Two loudspeakers and a 60 mm fan sit in the level steel deck of an indoor robot, and each needs a cover that lets sound or air out sideways but keeps drips and wiping water away. Measured from the centre of each, the loudspeaker's fittings reach 33 mm out and 3 mm up, the fan blows through a ring between 31 and 57 mm diameter, and the nearest screw heads on the deck begin 55 mm out. A laser sweeps 35 mm above the deck and must pass freely; the cover carries no load beyond a cleaning cloth, and 900 are needed a year.

Nine hundred a year of one small shape justify a mould, so I choose ABS, 2 mm thick. An 80 mm ring clears the loudspeaker's fittings and is bonded to the deck by its foot. Its lowest 5 mm are closed, as a kerb against water on the deck. Above that, four 10 mm posts leave windows 10 mm high. They open about 1,970 mm², more than the fan's ring of 1,800 mm², so the cover throttles it little.

The roof is 92 mm across and overhangs the ring by 6 mm, so drips fall outside the kerb. In all the cowl is 17.6 mm high, half the height of the laser. The bore tapers by 1 degree to leave its core. Two opposite slides form the windows, whose sides open by 0.75 degree to let them go.

The model, in build123d:

```python
"""Vent cowl. Its kerb is bonded to the deck round the fan or a loudspeaker, and its roof sheds drips."""

import math
from build123d import *

SIDES = (1, -1)
FOOTED = (Align.CENTER, Align.CENTER, Align.MIN)


def pair(x, y):
    return [(x, y), (-x, y)]


def tan(angle):
    return math.tan(math.radians(angle))


COWL_D, COWL_WALL, COWL_KERB, COWL_H, COWL_POST, COWL_ROOF, COWL_EAVES = 80, 2, 5, 15, 10, 92, 2.6


def cowl_bore():
    radius = COWL_D / 2 - COWL_WALL
    return Cone(radius, radius - COWL_H * tan(1), COWL_H + COWL_EAVES - COWL_WALL, align=FOOTED, mode=Mode.PRIVATE)


with BuildPart() as cowl:
    Cylinder(COWL_D / 2, COWL_H, align=FOOTED)
    with Locations((0, 0, COWL_H)):
        Cylinder(COWL_ROOF / 2, COWL_EAVES, align=FOOTED)
    fillet(cowl.edges().sort_by(Axis.Z)[-1], COWL_WALL / 2)
    add(cowl_bore(), mode=Mode.SUBTRACT)
    for s in SIDES:
        with BuildSketch(Plane.YZ.offset(s * COWL_POST / 2)):
            with Locations(*pair((COWL_ROOF + COWL_POST) / 2, COWL_KERB)):
                Rectangle(COWL_ROOF, COWL_H - COWL_KERB, align=(Align.CENTER, Align.MIN))
        extrude(amount=COWL_ROOF / 2, dir=(s, 0, 0), taper=-0.75, mode=Mode.SUBTRACT)

result = cowl.part
```
